A screw shaft in a linear actuator is held in its thrust bearings by this nut. It presses a collar against the inner rings.

Measured from the clamping face, towards the motor:
- The shaft has an M6 x 0.75 thread for 5 mm, then a plain 5 mm end that carries a coupling. The nut may be at most 6 mm long.
- The collar is 8.8 mm across.
- Four screw heads leave a 16 mm circle free up to 1.5 mm from the clamping face.
- The only access for tightening is along the shaft, through a 24 mm bore. Torque is 2 N m. From above there is an opening for a small key.
- It must not work loose at 5,900 rpm with constant reversals, and must come off again without spoiling the thread.
- Static thrust reaches 1,760 N.

With access only from the end, the nut must suit a deep socket. A 13 mm hexagon does, and its socket passes the 24 mm bore. Its corners are turned down to 14.5 mm, inside the 16 mm circle between the screw heads.

It is made from C45 hexagon bar. Thread and bearing face are cut in one chucking, so the face stands square to the thread and doesn't bend the shaft as it tightens. At 5 mm long it holds about six turns of the 0.75 thread. Two newton metres gives about 2/(0.2 x 0.006) = 1.7 kN of clamp, slightly less than the highest static thrust, so that load has to be tested.

For locking, an M3 hole runs in from the middle of one flat to the thread. It takes a set screw with a brass tip, which grips the shaft's thread without marking it and is reached from above.

CAD program (build123d, mm):

```python
"""Lock nut. z = 0 is its motor end; the clamping face is at z = 5."""

from build123d import *

LEAD_IN = 0.3
M3 = 3
FIXED_BORE = 6
LOCK_D = 14.5
LOCK_AF = 13
LOCK_T = 5
ON_FLOOR = (Align.CENTER, Align.CENTER, Align.MIN)

with BuildPart() as nut:
    Cylinder(LOCK_D / 2, LOCK_T, align=ON_FLOOR)
    chamfer(nut.edges().group_by(Axis.Z)[-1], LEAD_IN)
    with BuildSketch():
        RegularPolygon(LOCK_AF / 2, 6, major_radius=False)
    extrude(amount=LOCK_T, mode=Mode.INTERSECT)
    Hole(FIXED_BORE / 2)
    with BuildSketch(Plane.XZ):
        with Locations((0, LOCK_T / 2)):
            Circle(M3 / 2)
    extrude(amount=LOCK_AF / 2, mode=Mode.SUBTRACT)

result = nut.part
```
